A robot's wrist swings in a fork. A reducer carries it on one side; on the other it needs a hollow journal, through which a drive shaft passes. Distances run along the swing axis from the wrist's middle.

- Wrist: flat face at 36 mm, 42 mm H7 bore, four M4 threads on a 51 mm circle.
- Fork: ball bearing 60 × 78 × 10 mm, between 40 and 50 mm. Its outer ring floats; its inner ring is pressed on the journal.
- Drive shaft: 10 mm, in two bearings 10 × 22 × 6 mm, at 26 to 32 mm and 47 to 53 mm. Their outer rings are fixed with retaining compound.
- A lip seal 10 × 19 × 7 mm between them keeps gear grease from a belt outside.
- A gear ends at 24 mm; a pulley begins at 61 mm.
- Radial load: 0.6 kN.
- 40 a year.

Everything here turns about one axis, so the part is turned from bar, with only the four screw holes left for the mill. C45 expands like the bearing's ring, and the press fit stays the same when the wrist warms up.

It runs from 26 to 53 mm, the span of the two small bearings. A 41.96 mm spigot centres it in the wrist. Then comes the 60.01 mm seat, and a 65 mm collar at 50 mm, against which the large bearing's inner ring is pressed. The load acts only 9 mm outside the wrist's face, so it bends the joint with about 5 N m.

Inside, both bearing seats are 22.02 mm, which lets the outer rings slide in with their compound. The outer seat is 0.2 mm deeper than its bearing, as end float. The 19 mm seal seat lies between them and is loaded from outside, before the outer bearing. The M4 screws pass through 17 mm of steel, and their heads end 4 mm short of the pulley.

CAD program (build123d, mm):

```python
"""Trunnion."""

import math
from collections import namedtuple
from build123d import *

WRIST_RISE = 30
PLAY = 0.04
SEAT = 0.01  # on a shaft under a bearing
SLIDING = 0.02
Metric = namedtuple("Metric", "pitch core clear head socket")
METRIC = {  # ISO 261 threads and ISO 4762 heads
    3: Metric(0.5, 2.5, 3.4, 5.5, 2.5),
    4: Metric(0.7, 3.3, 4.5, 7, 3),
    5: Metric(0.8, 4.2, 5.5, 8.5, 4),
    6: Metric(1, 5, 6.6, 10, 5),
    8: Metric(1.25, 6.8, 9, 13, 6),
    10: Metric(1.5, 8.5, 11, 16, 8),
    12: Metric(1.75, 10.2, 13.5, 18, 10),
    16: Metric(2, 14, 18, 24, 14),
    20: Metric(2.5, 17.5, 22, 30, 17),
}
Hollow = namedtuple("Hollow", "teeth pipe bearing seal")  # centre gear, cable pipe, and their bearing and lip seal
HOLLOWS = {"Waist": Hollow(110, 80, (100, 125, 13), (80, 100, 10)), "Swivel": Hollow(80, 45, (60, 78, 10), (45, 62, 8))}
LIP_SEALS = {name: h.seal for name, h in HOLLOWS.items()} | {"Roll": (32, 42, 7), "Turn": (15, 24, 5), "Cross shaft": (10, 19, 7)}  # DIN 3760; all but the last run on cable pipes
Wave = namedtuple("Wave", "size ratio rated peak od flange pcd count screw body depth out hub out_pcd out_count out_screw shaft bore end end_d end_pcd end_screw kg")
WAVES = {
    "Roll": Wave("hollow unit 32", 50, 76, 216, 147, 11, 132, 8, 5, 115, 32.5, 25, 97, 72, 8, 6, 44, 36, 39.5, 54, 45, 4, 3.8),
    "Bend": Wave("sealed flat unit 25", 80, 44, 96, 107, 7, 96, 8, 4, 85, 3, 27, 70, 33, 12, 4, 11, 0, 24, 11, 0, 0, 1.2),
    "Turn": Wave("hollow unit 17", 50, 16, 34, 84, 7, 74, 6, 3, 64, 28.5, 20, 54, 44, 4, 4, 24, 19, 35.5, 32, 25.5, 3, 1),
}
MITRE_BACK = 24
TRUNNION_BEARING, CROSS_BEARING, SHAFT_BEARING = (60, 78, 10), (10, 22, 6), (10, 30, 9)  # 6812, 6900, 6200
WAVE_WASHER, END_FLOAT = (24.7, 29.6, 0.4, 1.5), 0.2  # bore, outside, sheet and working height; behind the cross shaft's outer bearing
FORK_FLOOR = 50
KNUCKLE_R, KNUCKLE_SIDE, KNUCKLE_BORE, KNUCKLE_FLOOR, TRUNNION_PCD = 38, 36, 42, -22, 51
WRIST_END = 112
CHEEK_X = 80
CHEEK_TOP = 50
NECK_TOP = 20
CHANNEL = 24
X, Y, Z = Vector(1, 0, 0), Vector(0, 1, 0), Vector(0, 0, 1)
Cut = namedtuple("Cut", "kind plane points d depth pitch blind lead", defaults=(0, False, 0))
Pocket = namedtuple("Pocket", "plane sketch depth")


def facing(way, x=0, y=0, z=0, along=None):
    """The plane through a point that looks that way."""
    return Plane((x, y, z), x_dir=along or (Y if abs(way.X) > 0.9 else X), z_dir=way)


def polar(r, angle):
    return r * math.cos(math.radians(angle)), r * math.sin(math.radians(angle))


def ring(pcd, count, start=0):
    return [polar(pcd / 2, start + 360 * k / count) for k in range(count)]


def corners(wide, high, x=0, y=0):
    return [(x + i * wide / 2, y + j * high / 2) for i in (-1, 1) for j in (-1, 1)]


def drilled(plane, points, d, depth):
    return Cut("drill", plane, points, d, depth)


def cleared(plane, points, m, depth):
    return drilled(plane, points, METRIC[m].clear, depth)


def tapped(plane, points, m, depth, blind=True, pitch=None):
    return Cut("tap", plane, points, m, depth, pitch or METRIC[m].pitch, blind)


def reamed(plane, points, d, depth, blind=True):
    return Cut("ream", plane, points, d, depth, 0, blind)


def bored(plane, d, depth, lead=0, points=((0, 0),)):
    """A bore, seat or counterbore with a flat floor; a seat has a lead-in chamfer."""
    return Cut("bore", plane, points, d, depth, 0, False, lead)


def tap_drill(c):
    return METRIC[c.d].core if c.pitch == METRIC[c.d].pitch else c.d - c.pitch


def machine(*cuts):
    """Takes holes, seats and pockets out of the part that is being built."""
    for c in cuts:
        if isinstance(c, Pocket):
            extrude(c.plane * c.sketch(), amount=c.depth, dir=-c.plane.z_dir, mode=Mode.SUBTRACT)
            continue
        r = c.d / 2
        side = [(r + c.lead, 0), (r, -c.lead)] if c.lead else [(r, 0)]
        side.append((r, -c.depth))
        if c.kind == "tap" and c.blind:  # the tap drill runs on three pitches
            side += [(tap_drill(c) / 2, -c.depth), (tap_drill(c) / 2, -c.depth - 3 * c.pitch)]
        tool = Solid.revolve(Face(Wire.make_polygon([(u, 0, v) for u, v in [(0, 0), *side, (0, side[-1][1])]])), 360, Axis.Z)
        add([c.plane.location * Pos(*p) * tool for p in c.points], mode=Mode.SUBTRACT)


def anticlockwise(points):
    return points if sum(a[0] * b[1] - a[1] * b[0] for a, b in zip(points, points[1:] + points[:1])) > 0 else points[::-1]


def outline(points):
    """A face through corners (u, v) or (u, v, radius)."""
    with BuildSketch() as sketch:
        Polygon(*[p[:2] for p in anticlockwise(list(points))], align=None)
        for u, v, radius in (p for p in points if len(p) == 3 and p[2]):
            fillet(sketch.vertices().sort_by_distance((u, v, 0))[0], radius)
    return sketch.sketch


def mirrored(half):
    """The corners of an outline that is alike on both sides of u = 0."""
    return half + [(-p[0], *p[1:]) for p in half[::-1] if p[0]]


def broken(profile, edge=0.5):
    """A turned profile of (diameter, height) corners with its square outside edges chamfered."""
    points, out = [Vector(d / 2, z) for d, z in anticlockwise(profile)], []
    for a, b, c in zip(points[-1:] + points, points, points[1:] + points[:1]):
        u, v = (b - a).normalized(), (c - b).normalized()
        size = min(edge, 0.4 * (b - a).length, 0.4 * (c - b).length)
        out += [b - u * size, b + v * size] if b.X and u.cross(v).Z > 0.99 else [b]
    return [(2 * p.X, p.Y) for p in out]


def spin(profile, plane=Plane.XY, blend=0, mode=Mode.ADD):
    """Revolves (diameter, height) corners about the plane's normal; blend rounds those between the two ends."""
    ends = min(z for _, z in profile), max(z for _, z in profile)
    face = outline([(d / 2, z, blend if d and z not in ends else 0) for d, z in profile])
    revolve(plane.location * (Plane.XZ * face), Axis(plane.origin, plane.z_dir), mode=mode)


def turned(profile, *cuts):
    with BuildPart() as piece:
        spin(profile)
        machine(*cuts)
    return piece.part


def oblong(wide, high, radius=0):
    return mirrored([(wide / 2, -high / 2, radius), (wide / 2, high / 2, radius)])


def output_ring(unit):
    return ring(unit.out_pcd, unit.out_count, 180 / unit.out_count)


def grease_port(plane, points, deep, sunk=0):
    """M10 x 1 ports for DIN 908 plugs."""
    return tapped(plane.offset(-sunk), points, 10, deep, False, 1)


def sunk_ports(plane, points, wall):
    """Grease ports whose plugs lie flush in a curved face."""
    return {"plug seats": bored(plane, 16, 4, points=points), "grease": grease_port(plane, points, wall - 3, 4)}


ROLL, BEND, TURN = (WAVES[name] for name in ("Roll", "Bend", "Turn"))
BEND_OUT = BEND.out - BEND.flange - FORK_FLOOR
KNUCKLE_LEFT, KNUCKLE_RIGHT, WRIST_FACE = facing(Y, y=KNUCKLE_SIDE), facing(-Y, y=-KNUCKLE_SIDE), facing(X, WRIST_END, 0, WRIST_RISE)
SHAFT_SEAT = MITRE_BACK + 3  # the long shaft's inner bearing; a wave washer under it holds both bearings against the turn housing
SPRING_SEAT = SHAFT_SEAT - WAVE_WASHER[3]
HOUSING_SCREWS, HOUSING_DOWELS = corners(42, 24), [(-24, -WRIST_RISE), (24, -WRIST_RISE)]
WRIST_BODY = {
    "gear room": bored(KNUCKLE_LEFT, KNUCKLE_BORE, KNUCKLE_SIDE - KNUCKLE_FLOOR, 0.5),
    "trunnion screws": tapped(KNUCKLE_LEFT, ring(TRUNNION_PCD, 4, 45), 4, 10),
    "case room": bored(KNUCKLE_RIGHT, BEND.body + 3, KNUCKLE_SIDE + BEND_OUT - 3),
    "pilot": bored(facing(-Y, y=BEND_OUT - 3), BEND.hub, 3, 0.5),
    "output holes": cleared(facing(-Y, y=BEND_OUT), output_ring(BEND), BEND.out_screw, KNUCKLE_FLOOR - BEND_OUT),
    "shaft seat": bored(facing(X, WRIST_END), SHAFT_BEARING[1] + SLIDING, WRIST_END - SPRING_SEAT, 0.5),
    "gear way": bored(facing(X, SPRING_SEAT), SHAFT_BEARING[1] - 2.5, 10.5),
    **sunk_ports(facing(Z, z=KNUCKLE_R), [(0, -16), (0, 16)], KNUCKLE_R - KNUCKLE_BORE / 2),
    "housing screws": tapped(WRIST_FACE, HOUSING_SCREWS, 4, 10),
    "housing dowels": reamed(WRIST_FACE, HOUSING_DOWELS, 6, 7),
    "camera screws": tapped(facing(Z, CHEEK_X + 8, 0, CHEEK_TOP), [(0, -24), (0, 24)], 5, 11),
}


def wrist_channel():
    return outline(oblong(WRIST_END, CHANNEL))


WRIST_BODY["channel"] = Pocket(facing(Z, WRIST_END - 14, 0, CHEEK_TOP), wrist_channel, CHEEK_TOP - NECK_TOP)
TRUNNION_IN, TRUNNION_END = MITRE_BACK + 2, FORK_FLOOR + 3
CROSS_SEAT, CROSS_FLOOR = CROSS_BEARING[1] + SLIDING, TRUNNION_END - CROSS_BEARING[2] - END_FLOAT
_, CROSS_SEAL, CROSS_SEAL_WIDE = LIP_SEALS["Cross shaft"]
SEAL_BACK = CROSS_FLOOR - 1  # the lip seal between the bearings keeps the mitre gears' grease from the belt
SEAL_SEAT = [(CROSS_SEAL + 1, CROSS_FLOOR), (CROSS_SEAL, SEAL_BACK), (CROSS_SEAL, SEAL_BACK - CROSS_SEAL_WIDE), (CROSS_SEAL - 2, SEAL_BACK - CROSS_SEAL_WIDE)]
TRUNNION = broken([(CROSS_SEAT, TRUNNION_IN), (KNUCKLE_BORE - PLAY, TRUNNION_IN), (KNUCKLE_BORE - PLAY, KNUCKLE_SIDE), (TRUNNION_BEARING[0] + SEAT, KNUCKLE_SIDE), (TRUNNION_BEARING[0] + SEAT, FORK_FLOOR), (TRUNNION_BEARING[0] + 5, FORK_FLOOR), (TRUNNION_BEARING[0] + 5, TRUNNION_END), (CROSS_SEAT, TRUNNION_END), (CROSS_SEAT, CROSS_FLOOR), *SEAL_SEAT, (CROSS_SEAL - 2, TRUNNION_IN + CROSS_BEARING[2] + 2), (CROSS_SEAL + 1, TRUNNION_IN + CROSS_BEARING[2]), (CROSS_SEAT, TRUNNION_IN + CROSS_BEARING[2])])
TRUNNION_CUTS = {"holes": cleared(facing(Z, z=TRUNNION_END), WRIST_BODY["trunnion screws"].points, 4, TRUNNION_END - KNUCKLE_SIDE)}

result = turned(TRUNNION, *TRUNNION_CUTS.values())
```
